Needed: the link by which a servo horn tilts the eyes of an animatronic kit, 300 a year for indoor use.

Look from the side, with the tilt axis as datum and y to the rear. With the eyes level, the front pin is at y = 0, z = 10 on the tilting cradle, and the rear pin is at y = 38.9, z = 19.25 on the horn. The front pin is an M3 screw locked in the cradle; the rear one is a 1.7 mm screw locked in the horn. Sideways, the cradle's face is 0.3 mm to the right of the horn's face, and the link runs to the right of both.

The cradle turns ±20°. It carries a flat bar that crosses under the link. When the eyes look fully down, the bar's top rear edge comes up to y = 23.2, z = 14.7; the line between the pins passes there at z = 15.4.

The servo can push or pull with 12 N.

The pins are 40.0 mm apart, from √(38.9² + 9.25²). A straight link needs some 2.8 mm below its centre line for the rear eye. The bar's edge comes within 0.7 mm of that line, so the two would overlap by about 2 mm. The link therefore arches over the bar.

An arch turns push and pull into bending. At the crown the middle of the section is about 16.5 mm off the pin line: 12 N × 16.5 mm = 198 N mm. On a section of 3 × 6.9 mm this gives 8 MPa, with under 1 MPa of direct stress on top. That is well within PLA, filament printed flat and solid so that the layers lie in the plane of the arch.

The holes are 3.3 mm in front and 2 mm behind, so the link turns on both screws. The link stands 0.6 mm off the cradle. A 0.7 mm boss at the rear reaches toward the horn and leaves 0.2 mm of play, which keeps the small screw from being bent over an open gap.

The model, in FreeCAD:

```python
"""Tilt link. Lies flat; origin at the front pivot, the rear one on +x. The arch clears the pan bar."""

import math
import FreeCAD as App
import Part
from FreeCAD import Vector

EYE_X, EYE_Z = 38, 60
TILT_HORN = -12
PLAY = 0.3  # between printed pieces that move
FIT = 0.2  # round what is seated in a print, and at the faces of a link, where its screw sets the play
M3_FREE = 3.3
ST17_FREE = 2
HORN_FACE = 15.3
HORN_T = 1.6
HORN_HOLES = (6, 8, 10, 12, 14, 16)
HORN_LEVER = HORN_HOLES[-1]
ROW_Y = (42.2, 55.2)
SHAFT_Z = 63.6
MID_X = 1.5
INNER_PIVOT = 10
PIVOT_TIP = 16.1  # where the lids' pivot screws end when they are tight: through both ears, and 0.6 clear of the eye at full pan
TILT_LEVER = 10
CHEEK_X = EYE_X - PIVOT_TIP - INNER_PIVOT  # the inner pivot screws seat here
TILT_LINK_X, TILT_LINK_T = -CHEEK_X + 2 * PLAY, 3


def swung(y, z, angle):
    """The point (y, z) turned about the x axis, its top toward the rear."""
    a = math.radians(angle)
    return Vector(0, y * math.cos(a) + z * math.sin(a), z * math.cos(a) - y * math.sin(a))


EYE_AXIS = Vector(0, 0, EYE_Z)
TILT_PINS = EYE_AXIS + Vector(0, 0, TILT_LEVER), Vector(0, ROW_Y[0], SHAFT_Z) + swung(0, HORN_LEVER, TILT_HORN)


def span(pins):
    return (pins[1] - pins[0]).Length


length = span(TILT_PINS)
points = [(-2, 2), (14.5, 16.5), (16.5, 16.2), (27, 22), (30.5, 21.5), (length + 2.4, 1.4), (length - 2.4, -1.4), (26, 13.5), (17, 10), (2, -2)]
outline = Part.makePolygon([Vector(x, y, 0) for x, y in points + points[:1]])
arch = Part.Face(outline).extrude(Vector(0, 0, TILT_LINK_T))
link = arch.multiFuse([
    Part.makeCylinder(3.6, TILT_LINK_T),
    Part.makeCylinder(2.8, TILT_LINK_T, Vector(length, 0, 0)),
]).removeSplitter()

# boss up to the horn
boss = TILT_LINK_X - (MID_X - HORN_FACE + HORN_T) - FIT
link = link.fuse(Part.makeCylinder(2.8, boss, Vector(length, 0, -boss)))

link = link.cut(Part.makeCylinder(ST17_FREE / 2, TILT_LINK_T + boss + 2, Vector(length, 0, -boss - 1)))
link = link.cut(Part.makeCylinder(M3_FREE / 2, TILT_LINK_T + 2, Vector(0, 0, -1)))

result = link
Part.show(result)
```
